A 190 g battery pack lies in a pocket under a floor robot, closed from below by a screwed door. The pack must not rattle in use, nor hammer the door when the parcel is dropped from 1 m.

- Gap between the door's inner face and the pack's underside: 1.1 mm nominal. Packs vary by a few tenths.
- Pack underside: 70 mm long, flat over the middle 19 mm of its width, then rounded off.
- The door has two ribs along the pack's length, 34.5 mm apart in the clear and 67 long.
- The door is closed by hand with two screws and must not bow.
- The part should stay on the door when the owner changes the battery.
- Pack temperature up to 50 °C.
- Yearly need 100,000.

The gap varies with every pack, so the filler has to be soft over a wide range: foam sheet, die cut and stuck to the door.

It is 1.5 mm thick and is squeezed to 1.1, about a quarter. A pack that is 0.3 smaller is still touched, and one that is 0.3 larger still lets the door close without bowing.

The pad measures 56 x 28 mm. Across, that leaves about 3 mm to each of the door's ribs, so it can be placed by hand. It also covers the whole flat of the pack with some to spare. Along the pack it stops 7 mm short of each end. The corners have a 3 mm radius, so they don't start to peel. How well it cushions the drop has to be tested in the carton.

The part in FreeCAD (millimetres):

```python
"""Battery pad."""

import FreeCAD as App
import Part
from FreeCAD import Vector

PAD_THICK = 1.5

pad = Part.makeBox(56, 28, PAD_THICK, Vector(-28, -14, 0))
corners = [e for e in pad.Edges if abs(e.Vertexes[0].Z - e.Vertexes[-1].Z) > PAD_THICK / 2]

result = pad.makeFillet(3, corners)
Part.show(result)
```
